At the hips of our life-size crocodile figure, the trunk's two lengthwise tubes hang from a cross beam that rests on the hind legs. Your part joins one lengthwise tube to the beam, and there is one on each side.

The datum is the top face of the lengthwise tube. The beam's underside is 106.5 mm above it and parallel, and the two tubes cross at right angles. Both are 40 mm square steel with 4 mm outer corner radii.

With somebody pressing on the tail, each part carries about 550 N in tension. A sideways push on the tail adds about 325 N across it. Forty a year are needed, for a painted, welded frame.

This is a short tie between two flat faces: 30 × 2 square tube in S355, sawn square at both ends to 106.5 mm.

Width is the only real choice. A 40 mm tube with 4 mm corners has a flat 32 mm wide. A 30 mm post stands wholly on that flat, 1 mm in from each edge, so its fillet welds have a square corner to fill. A 40 mm post would put its welds over the rounded corners.

The loads are small for this section. Tension is 550 N on about 220 mm², or 2.5 MPa. The side load bends a post welded at both ends with 325 N × 53 mm = 17 N m, about 9 MPa.

The part in CadQuery (millimetres):

```python
"""Hip post."""

import cadquery as cq

NECK_Z = 690  # height of the body's middle line
TUBE_40, TUBE_30 = (40, 2), (30, 2)
BEAM = TUBE_40[0]
UCP205_MIDDLE = 36.5
PAD_T = 10
LONGERON_TOP = NECK_Z - UCP205_MIDDLE - PAD_T
LONGERON_Z = LONGERON_TOP - BEAM / 2
HIND_BEAM_Z = 770

size, wall = TUBE_30
long = HIND_BEAM_Z - LONGERON_Z - BEAM

bore = (
    cq.Workplane("XY")
    .rect(size - 2 * wall, size - 2 * wall)
    .extrude(long)
    .edges("|Z")
    .fillet(wall)
)
tube = (
    cq.Workplane("XY")
    .rect(size, size)
    .extrude(long)
    .edges("|Z")
    .fillet(2 * wall)
    .cut(bore)
)

result = tube
```
